At each corner of a table saw's plinth, two foot strips of 2.5 mm sheet meet at right angles on the ground, and a part is needed that ties them together and takes an M12 bolt into the pallet or the workshop floor. The bolt stands 30 mm inside the inner edges of both strips and comes down through a 13 mm hole in a thin floor sheet, which lies on the strips and so leaves 2.5 mm above the ground. The saw weighs an estimated 277 kg, so one bolt may have to hold a quarter of it, 277 × 9.81 / 4 = 680 N, in a dry, dusty shop; at four to a machine and 600 machines a year, 2400 are needed.

The pad has to fill the corner between two foot strips without lifting the floor sheet or standing on the ground by itself. I cut it by laser from the same 2.5 mm mild steel as the strips, so it lies flush with them above and below and welds to both edges at equal thickness.

It is 60 mm square with the hole in its middle. That puts the bolt 30 mm from both strips, and the pad fits any corner whichever way it is laid. The 13 mm hole gives the M12 bolt 1 mm of play.

With 5 mm corner radii, 50 mm of straight edge is left along each strip. Half of the 680 N on each edge gives 340 × 30 / (50 × 2.5² / 6) = 196 MPa, below the 235 MPa yield. The pad is powder coated with the cabinet after welding.

CAD program (build123d, mm):

```python
"""Anchor pad."""

import math
from functools import cache
from build123d import *

CAB_T = 2.5
ANCHOR_PAD = 60
ANCHOR_D = 13
X, Y, Z = Vector(1, 0, 0), Vector(0, 1, 0), Vector(0, 0, 1)
AXES = {"x": X, "y": Y, "z": Z}
ADD = Mode.ADD
CUT = Mode.SUBTRACT


def across(axis, at):
    return {"x": Plane.YZ.offset(at), "y": Plane.XZ.offset(-at), "z": Plane.XY.offset(at)}[axis]


def pull(sketch, axis, start, end, mode):
    extrude(sketch.sketch, amount=end - start, dir=AXES[axis], mode=mode)


def outline(corners):
    """A face from corners (u, v), or (u, v, radius) where they are rounded."""
    if sum(a[0] * b[1] - b[0] * a[1] for a, b in zip(corners, [*corners[1:], corners[0]])) < 0:
        corners = corners[::-1]
    points, turns = [Vector(*c[:2]) for c in corners], []
    for k, corner in enumerate(corners):
        here = points[k]
        if len(corner) == 2 or not corner[2]:
            turns.append([here])
            continue
        back, ahead = (points[k - 1] - here).normalized(), (points[(k + 1) % len(points)] - here).normalized()
        half = math.acos(back.dot(ahead)) / 2
        reach, rise = corner[2] / math.tan(half), corner[2] / math.sin(half) - corner[2]
        turns.append([here + back * reach, here + (back + ahead).normalized() * rise, here + ahead * reach])
    edges = []
    for turn, following in zip(turns, [*turns[1:], turns[0]]):
        if len(turn) == 3:
            edges.append(Edge.make_three_point_arc(*turn))
        if (turn[-1] - following[0]).length > 1e-6:
            edges.append(Edge.make_line(turn[-1], following[0]))
    return Face(Wire(edges))


def oblong(u0, u1, v0, v1, radius=0):
    return [(u0, v0, radius), (u1, v0, radius), (u1, v1, radius), (u0, v1, radius)]


def centred(width, height, radius=0, at=(0, 0)):
    return oblong(at[0] - width / 2, at[0] + width / 2, at[1] - height / 2, at[1] + height / 2, radius)


def prism(axis, corners, start, end, mode=ADD):
    face = outline(corners)
    with BuildSketch(across(axis, start)) as sketch:
        add(face)
    pull(sketch, axis, start, end, mode)


def boss(axis, centres, d, start, end, mode=ADD):
    with BuildSketch(across(axis, start)) as sketch:
        with Locations(*(centres if isinstance(centres, list) else [centres])):
            Circle(d / 2)
    pull(sketch, axis, start, end, mode)


def holes(axis, centres, d, start, end):
    boss(axis, centres, d, start, end, CUT)


O = (0, 0)


@cache
def make_anchor_pad():  # ties a corner of the plinth, and takes an M12 bolt into pallet or ground
    with BuildPart() as p:
        prism("z", centred(ANCHOR_PAD, ANCHOR_PAD, 5), 0, CAB_T)
        holes("z", O, ANCHOR_D, 0, CAB_T)
    return p.part


result = make_anchor_pad()
```
